The base carries a bench plate reader of up to 15 kg on four feet and closes its housing from below. Measure x from the left end, y back from the seam's front edge at that end and z up from the bench, in mm. A chassis plate rests with its underside at z 55 and takes M4 screws from below at (52,180), (400,60), (530,215) and (280,341). M4 cover screws rise through the plate at (50,42), (80,341) and (540,300), and one enters the cover at (567,48), where its boss ends at z 65 and its insert at z 62. M3 heads under the plate at (368,227), (438,267), (474,229.5) and (474,306.5) must stay reachable. The cover's 4 mm wall meets the base at z 62, its inner half rebated 3 mm deep, within x 0 to 580 and y -8 to 360. Motors hang down to z 21, and warm air leaves downward near (127,270). It is wiped with ethanol. 1,200 a year; two-part tools only.

Everything here is reached from below, so the base is a tray with hollow towers, moulded in flame-retardant PC-ABS with all draft along one pull.

The walls and floor are 4 mm. The floor's upper face is at z 12, 9 mm under the motors. Eight towers, seven of them 15 mm across at the top and the one at (567,48) 13 mm, end in a 4 mm wall with a 4.5 mm hole. Their 9.6 mm wells take a 9 mm washer and the screw's head, so no long screws are needed. Four more towers are open right through for the M3 heads. They stop 0.5 mm short of the chassis, so it rests only on the towers that are screwed to it.

The tower at (567,48) rises 3 mm above the seam and meets the cover's boss at z 65. If it stopped at z 62, its screw would pull on the bare end of the insert instead of clamping the boss. The insert must sit flush in the boss for this, so the cover's designer is asked to sink it and its seat 3 mm deeper, to end at z 65. The two changes belong together: an insert left at z 62 would hold the cover 3 mm off the tower. The blind end of the bore stays at z 75, which is deep enough for the 8 mm insert and keeps 4 mm of plastic under the cover's top face at z 79. At 15 mm across, this tower would stand only 0.5 mm from the end wall at its foot, 13 mm below the seam, which is too thin for the tool's steel. At 13 mm it leaves 1.5 mm there and a 1.8 mm wall round the well.

A tongue 1.75 mm thick and 2.5 mm high enters the cover's rebate with 0.25 mm at the side and 0.5 mm above, which aligns the halves and breaks the straight path for liquid. Twelve slots of 4 x 60 mm let the warm air out. Four round pads lift the floor 5 mm and seat 20 mm rubber feet.

The part in CadQuery (millimetres):

```python
"""Base."""

import math
import cadquery as cq

WIDTH, WALL, SEAM, LEAN, DRAFT, EDGE = 580, 4, 62, 3, 1.5, 5
CONSOLE_X, DECK_Z, DECK_Y = 440, 185, 301
BLOCK_X, BLOCK_Y = (24, 560), (194, 360)
BEAD_X, BEAD_Y, BEAD_R, SHELF_REAR = 127, 9, 17, 353
LIP_Z, PLINTH_Y, PLINTH_Z, PAD_D, FOOT_H = 48, 21, 8, 30, 3
GROOVE_PITCH = 11.4
GROOVES = 47
GROOVE_DEPTH = 1
FEET = [(540, 41), (540, 340), (46, 76), (46, 340)]
CHASSIS_POSTS = [(52, 180), (400, 60), (530, 215), (280, 341)]
PILLARS = [(50, 42), (80, 341), (540, 300)]
SHELF_POST = (567, 48)
REBATE = 3  # depth of the cover's rebate; its boss over the shelf post ends there too
DECK = 60
CHASSIS_T = 5
SUPPLY_AT = (474, 268)
BOX_AT = (275, 275)
BOX = (-88, 40, 106, 65)
SLIT_Y = 28
TUBE_L = 40
LAMP = (100, 60, 62)
LAMP_LAP = 2
CLEAR = {3: 3.4, 4: 4.5}


def tan(degrees):
    return math.tan(math.radians(degrees))


def cos(degrees):
    return math.cos(math.radians(degrees))


def mid(span):
    return (span[0] + span[1]) / 2


def length(span):
    return span[1] - span[0]


UNDERSIDE = DECK - CHASSIS_T
CONSOLE_REAR = DECK_Y + (DECK_Z - SEAM) * tan(LEAN)
GROOVE_XS = [mid(BLOCK_X) + (k - GROOVES // 2) * GROOVE_PITCH for k in range(GROOVES)]
SUPPLY_SCREWS = [(SUPPLY_AT[0], SUPPLY_AT[1] + s * 38.5) for s in (-1, 1)]
LAMP_AT = (BOX_AT[0] + BOX[1] + TUBE_L - LAMP_LAP, BOX_AT[1] - SLIT_Y)
LAMP_SCREWS = [(LAMP_AT[0] + 15, LAMP_AT[1] - 20), (LAMP_AT[0] + LAMP[0] - 15, LAMP_AT[1] + 20)]


def boss(d, z0, z1, points, draft=1):
    """Drafted round bosses or core pins, d across at z0 and growing toward z1."""
    h = abs(z1 - z0)
    cones = [
        cq.Solid.makeCone(d / 2, d / 2 + h * tan(draft), h, cq.Vector(x, y, z0), cq.Vector(0, 0, z1 - z0))
        for x, y in points
    ]
    return cq.Workplane(obj=cq.Compound.makeCompound(cones))


def prism(xs, ys, depth, draft):
    """A drafted block that hangs from the seam."""
    shrink = 2 * depth * tan(draft)
    return (
        cq.Workplane("XY", origin=(mid(xs), mid(ys), SEAM))
        .rect(length(xs), length(ys))
        .workplane(offset=-depth)
        .rect(length(xs) - shrink, length(ys) - shrink)
        .loft()
    )


def row(tool, xs):
    """Copies of a tool along x."""
    return cq.Workplane(obj=cq.Compound.makeCompound([tool.val().moved(cq.Location((x, 0, 0))) for x in xs]))


def shelf(inset):
    """The lower half of the slab whose round front runs on along the console as a bead."""
    r = BEAD_R - inset
    rear, end = SHELF_REAR - inset, WIDTH - inset
    front, middle = (BEAD_Y - r, SEAM), (BEAD_Y - r * cos(45), SEAM - r * cos(45))
    slab = (
        cq.Workplane("YZ", origin=(BEAD_X, 0, 0))
        .moveTo(*front)
        .lineTo(rear, SEAM)
        .lineTo(rear - r * tan(LEAN), SEAM - r)
        .lineTo(BEAD_Y, SEAM - r)
        .threePointArc(middle, front)
        .close()
        .extrude(WIDTH - BEAD_X)
    )
    wedge = (
        cq.Workplane("XZ")
        .polyline([
            (end + tan(LEAN), SEAM + 1),
            (end - (r + 1) * tan(LEAN), SEAM - r - 1),
            (WIDTH + 10, SEAM - r - 1),
            (WIDTH + 10, SEAM + 1),
        ])
        .close()
        .extrude(SHELF_REAR + 10, both=True)
    )
    slab = slab.cut(wedge)
    if not inset:
        slab = slab.edges().filter(
            lambda e: e.Center().z < SEAM - 1
            and (e.Center().x > WIDTH - 2 or (e.Center().y > SHELF_REAR - 2 and e.Center().x > BEAD_X + 1))
        ).fillet(2.5)
    nose = (
        cq.Workplane("YZ", origin=(BEAD_X, 0, 0))
        .moveTo(BEAD_Y, SEAM)
        .lineTo(BEAD_Y, SEAM - r)
        .threePointArc(middle, front)
        .close()
        .revolve(90, (BEAD_Y, 0, 0), (BEAD_Y, -1, 0))
    )
    return slab.union(nose)


def rim(inset, height):
    """The outline of the seam, inset and raised: the base's tongue goes into the cover's rebate."""
    wall = inset / cos(LEAN)
    console = (
        prism((inset, CONSOLE_X - inset), (wall, CONSOLE_REAR - wall), 10, LEAN)
        .edges("not(<Z or >Z)")
        .fillet(max(EDGE - 1 - inset, 0.8))
    )
    rear_block = (
        prism((BLOCK_X[0] + inset, BLOCK_X[1] - inset), (BLOCK_Y[0] + inset, BLOCK_Y[1] - inset), 10, DRAFT)
        .edges("not(<Z or >Z)")
        .fillet(EDGE - inset)
    )
    outline = console.union(shelf(inset)).union(rear_block)
    return outline.faces(">Z").wires().toPending().extrude(height, combine=False)


def base_body(inset=0):
    lip = (
        prism((inset, CONSOLE_X - inset), (inset, CONSOLE_REAR - inset), SEAM - LIP_Z - inset, LEAN)
        .edges("not >Z")
        .fillet(max(EDGE - 1 - inset, 0.8))
    )
    plinth = (
        prism(
            (BLOCK_X[0] + inset, BLOCK_X[1] - inset),
            (PLINTH_Y + inset, BLOCK_Y[1] - inset),
            SEAM - PLINTH_Z - inset,
            DRAFT,
        )
        .edges("not >Z")
        .fillet(0.5 if inset else 3)
    )
    pads = boss(PAD_D - 1 - 2 * inset, FOOT_H + inset, PLINTH_Z + inset + 1, FEET, 5)
    return plinth.union(pads).union(lip).union(shelf(inset))


def base_towers(wells=False):
    """Hollow towers; the screws go up through their wells. Open ones lead to the screws of lamp and supply."""
    towers = boss(9.6 if wells else 15, UNDERSIDE - 0.5, PLINTH_Z + (-1 if wells else 1), LAMP_SCREWS + SUPPLY_SCREWS)
    for points, d, top, bottom in (
        (CHASSIS_POSTS + PILLARS, 15, UNDERSIDE, PLINTH_Z),
        ([SHELF_POST], 13, SEAM + REBATE, SEAM - BEAD_R),  # slimmer, to leave tool steel beside the end wall
    ):
        if wells:
            towers = towers.union(boss(9.6, top - WALL, bottom - 1, points))
            towers = towers.union(boss(CLEAR[4], top, top - WALL, points))
        else:
            towers = towers.union(boss(d, top, bottom + 1, points))
    return towers


# a vee groove up the leaning front of the plinth
groove_z = PLINTH_Z - 1
groove = (
    cq.Workplane(cq.Plane(
        origin=(0, PLINTH_Y + (SEAM - groove_z) * tan(DRAFT), groove_z),
        xDir=(1, 0, 0),
        normal=(0, -tan(DRAFT), 1),
    ))
    .polyline([(0, GROOVE_DEPTH), (-GROOVE_DEPTH - 0.5, -0.5), (GROOVE_DEPTH + 0.5, -0.5)])
    .close()
    .extrude((SEAM - BEAD_R - groove_z) / cos(DRAFT))
)

# air outlet
grow = WALL * tan(3)
slit_top = cq.Sketch().rect(4, 60).vertices().fillet(1.5)
slit_bottom = cq.Sketch().rect(4 + 2 * grow, 60 + 2 * grow).vertices().fillet(1.5 + grow)
slit = (
    cq.Workplane("XY", origin=(2, 270, PLINTH_Z + WALL))
    .placeSketch(slit_top, slit_bottom.moved(cq.Location((0, 0, -WALL))))
    .loft()
)

result = (
    base_body()
    .union(rim(WALL / 2 + 0.25, 2.5))
    .cut(base_body(WALL))
    .cut(rim(WALL, 2.5))
    .union(base_towers())
    .cut(base_towers(wells=True))
    .cut(row(groove, GROOVE_XS))
    .cut(row(slit, range(70, 190, 10)))
)
```
